Four fingers pull on this grip to close a pair of one-handed grass shears, with 150 N at a point 57 mm behind the root of its steel tang. That tang is 3.04 mm thick and 56 mm long, narrows from 13 to 9 mm, and has a 0.6 mm barb on its upper edge, 14.6 to 19 mm from the root. The grip is pushed on warm, so that its slot gives way to the barb. A return spring of 10.8 mm outside diameter stands on the grip 17 mm behind the root and 8.2 mm above the tang's centreline, leans 4° to the rear and presses with up to 56 N; the underside gets a soft moulded layer, and the 100,000 made each year live outdoors in wet and sun.

The grip has to hold a tang, seat a spring and carry a soft layer, all in one moulding. ASA suits this because it keeps its strength and colour in sunlight.

The tang's slot is 0.09 mm tight in thickness and width. The barb lies directly under the spring, so one core from above forms both the spring's pocket and the barb's window. The pocket has 0.3 mm of room round the coil and flares upward, which lets the core draw square to the tang although the spring leans.

The grip is 118 mm long for four fingers and 18 mm wide. The tang ends close to the hand's load point, so the rear half is plastic alone and stays light. Grooves from below thin the thick sections there and key the soft layer, which fills a step 1.5 mm deep with nine ribs on each side.

The press fit and the small barb are sensitive to scatter, so first mouldings need a pull test.

The model, in CadQuery:

```python
"""Lower grip.

y runs to the rear and z up. The tang's root is not at the origin but at y = 38.5, z = 6.7, and the tang slopes
3 degrees down to the rear from there; the spring's lean of 4 degrees from the square of the tang is thus 7 from z.
"""

import math
import cadquery as cq

PLATE = 3.04
TIGHT = 0.09
DRAFT = 1
WINDOW = (14.4, 20.2, 10)

LOWER_TANG = ((38.5, 6.7), -3, 56, 13, 9)
GRIP_HALF, SKIN = 9, 1.5
LOWER_ROWS = ((36.3, 6, 2.5), (36.8, 12.5, 2.5), (40.5, 16, 2.5), (50, 16.5, 2.5), (62, 16.5, 2.5), (72, 14.5, 2.5), (82, 12.6, 2.5), (98, 10.8, 2.5), (116, 8.8, 2.5),
              (135, 5.8, 2.5), (147, 2.7, 2.5), (153.5, -1.5, 3), (154.5, -7, 3), (149.5, -10.5, 3.5), (142, -9.8, 4), (132, -7.6, 4.5), (116, -6.3, 4.5), (100, -6, 4.5),
              (86, -6.7, 4.5), (74, -6.8, 4.5), (64, -4.2, 4.5), (54, -3.8, 4), (45, -3.8, 3.5), (39.5, -3.2, 3), (36.7, 0, 2.5))
LOWER_PAD = [(42, -20, 0), (42, 0.5, 1), (62, 1, 0), (94, -1.8, 0), (131, -3.5, 0), (147.5, -7.3, 2), (147.5, -20, 0)]
LOWER_RIBS = (-23, 41.3, 11.5, 2.7, -22, (31.5, 36.5, 39, 42, 46, 49, 52, 54.5, 56))
LOWER_AT = cq.Location((0, *LOWER_TANG[0]), (1, 0, 0), LOWER_TANG[1])
LOWER_GROOVES = [(*sorted((side * x0, side * x1)), *rest) for side in (-1, 1)
                 for x0, x1, *rest in ((3.3, 5.6, 2.5, 30.5, 6), (3.3, 5.6, 32.5, 57.5, 4.2), (1.4, 5.5, 59, 80, 3), (1.4, 5.5, 82, 99, 1))]
LOWER_GROOVES += [(-5.3, 5.3, 101, 106, -0.5), (-5, 5, 108, 112.5, -2.5)]
SPRING_FOOT, SPRING_HEAD = (56, 14), (60, 45.5)  # the floors of its seats
SPRING_LEAN = math.degrees(math.atan2(SPRING_HEAD[0] - SPRING_FOOT[0], SPRING_HEAD[1] - SPRING_FOOT[1]))
DOT_U, DOT_D = 103.5, 3.2  # the lower pad shows through its grip
RETURN_SPRING = 10.8  # diameter


def shell(rows, wall=0):
    """The +x half of a grip, wall under its skin: the side outline is drawn in as it nears the flat side face."""
    points = [cq.Vector(0, y, z) for y, z, _ in rows]
    places = [0.0]
    for a, b in zip(points, points[1:] + points[:1]):
        places.append(places[-1] + (b - a).Length)
    crown = cq.Edge.makeSpline(points, periodic=True, parameters=places)
    inward = [crown.tangentAt(p, mode="parameter").cross(cq.Vector(1, 0, 0)) for p in places[:-1]]
    sections = []
    for across, fall in ((0, 0), (0.3, 0.04), (0.58, 0.17), (0.8, 0.38), (0.94, 0.66), (1, 1)):
        loop = [p + n * (wall + (row[2] - wall) * fall) + cq.Vector((GRIP_HALF - wall) * across, 0, 0)
                for p, n, row in zip(points, inward, rows)]
        sections.append(cq.Wire.assembleEdges([cq.Edge.makeSpline(loop, periodic=True, parameters=places)]))
    return cq.Workplane(obj=cq.Solid.makeLoft(sections))


def pad_room(rows, back, ribs):
    """The +x half of the room that the soft pad takes out of a grip: its back and its ribs, down to the skin's depth."""
    angle, first, pitch, width, length, tips = ribs
    depth = GRIP_HALF + 1
    room = cq.Workplane("YZ").polyline([(y, z) for y, z, _ in back]).close().extrude(depth)
    for y, z, radius in back:
        if radius:
            room = room.edges(cq.selectors.NearestToPointSelector((depth / 2, y, z))).fillet(radius)
    bars = (
        cq.Workplane("YZ")
        .transformed(rotate=(0, 0, angle))
        .pushPoints([(first + k * pitch, tip + length / 2) for k, tip in enumerate(tips)])
        .rect(width, abs(length))
        .extrude(depth)
        .edges("|X")
        .fillet(0.5)
    )
    return room.union(bars).cut(shell(rows, SKIN))


def groove(x0, x1, u0, u1, floor, rise):
    return (
        cq.Workplane(cq.Plane(LOWER_AT))
        .workplane(offset=floor)
        .center((x0 + x1) / 2, (u0 + u1) / 2)
        .rect(x1 - x0, u1 - u0)
        .workplane(offset=rise)
        .rect(x1 - x0 + DRAFT, u1 - u0 + DRAFT)
        .loft(ruled=True)
    )


def lower_cores():
    dot = cq.Solid.makeCone(DOT_D / 2 + 0.1, DOT_D / 2, 8, cq.Vector(0, DOT_U, -2))
    return [*(groove(*size, -45) for size in LOWER_GROOVES), cq.Workplane(obj=dot.moved(LOWER_AT))]


def spring_seat(end, angle, depth=50):
    """A pocket for one end of the return spring. It flares from the spring's axis to the square of the tang, along which its core draws."""
    radius, fan = RETURN_SPRING / 2 + 0.3, depth * math.tan(math.radians(SPRING_LEAN + angle)) / 2
    return (
        cq.Workplane("XY")
        .circle(radius)
        .workplane(offset=depth)
        .center(0, -fan)
        .ellipse(radius + 2, radius + 2 + fan)
        .loft(ruled=True)
        .rotate((0, 0, 0), (1, 0, 0), -SPRING_LEAN)
        .translate((0, *end))
    )


def window():
    """The hole in which a tang's barb catches."""
    start, end, height = WINDOW
    return (
        cq.Workplane(cq.Plane(LOWER_AT))
        .center(0, (start + end) / 2)
        .box(PLATE - TIGHT, end - start, height, centered=(True, True, False))
    )


def socket(root, angle, length, wide, narrow):
    """The slot that grips a tang."""
    mouth, neck, tip = wide / 2 + 1, (wide - TIGHT) / 2, (narrow - TIGHT) / 2
    return (
        cq.Workplane("YZ", origin=(0, *root))
        .transformed(rotate=(0, 0, angle))
        .polyline([(-60, -mouth), (0, -neck), (length + 0.5, -tip), (length + 0.5, tip), (0, neck), (-60, mouth)])
        .close()
        .extrude((PLATE - TIGHT) / 2, both=True)
        .faces(">Y")
        .edges("|X")
        .fillet(3)
    )


rooms = [socket(*LOWER_TANG), spring_seat(SPRING_FOOT, LOWER_TANG[1]), window(), *lower_cores()]

half = shell(LOWER_ROWS).cut(pad_room(LOWER_ROWS, LOWER_PAD, LOWER_RIBS))
body = half.mirror("YZ", union=True)
for room in rooms:
    body = body.cut(room)

result = body
```
